- Job: the floor under a drum of welding wire that rides on a robot's carriage.
- The full drum weighs 262 kg and is 505 mm across. Its centre is the datum.
- Below lie two 40 mm wide beams along x, at y = ±205 mm, which end at x = +40 mm. A 40 mm cross-tie between them is centred on x = +20 mm. The tray is welded to all three.
- A rolled rim, 536 mm outside diameter, is welded on top to hold the drum in place.
- The drum is lifted over the rim and comes and goes at the +x side, which has no support beneath.
- Workshop air and spatter; hands come near the edge.
- 60 a year.

The unsupported side sets the thickness. The drum presses with 2,570 N over 0.2 m², or 12.8 kPa, and reaches 212 mm past the beams. Taken as a cantilever strip, the plate sees 0.0128 × 212² / 2 = 288 N mm per mm of width. In 5 mm plate that is 69 MPa. In 3 mm it would be 192 MPa, too close to S235's yield for a drum that is set down hard.

A flat disc, laser cut, is all it takes. Its diameter of 542 mm leaves a 3 mm ledge outside the rim for the weld. There is a 30 mm hole in the middle. The edges are broken by 0.3 mm on both faces, by hand brush.

The part in CadQuery (millimetres):

```python
"""Drum tray."""

import cadquery as cq

EDGE_BREAK = 0.3  # on the cut edges of plates and panels that a hand meets
TRAY_D = 536
TRAY_T = 5


def brush_flat(sheet, edge):
    """Breaks the cut edges on both faces of a flat piece; with no edge, it stays as the laser leaves it."""
    if edge:
        return sheet.faces("|Z").edges().chamfer(edge)
    return sheet


edge = EDGE_BREAK
d = TRAY_D + 6
t = TRAY_T
hole = 30

disc = cq.Workplane("XY").circle(d / 2).circle(hole / 2).extrude(t)
disc = brush_flat(disc, edge)

result = disc
```
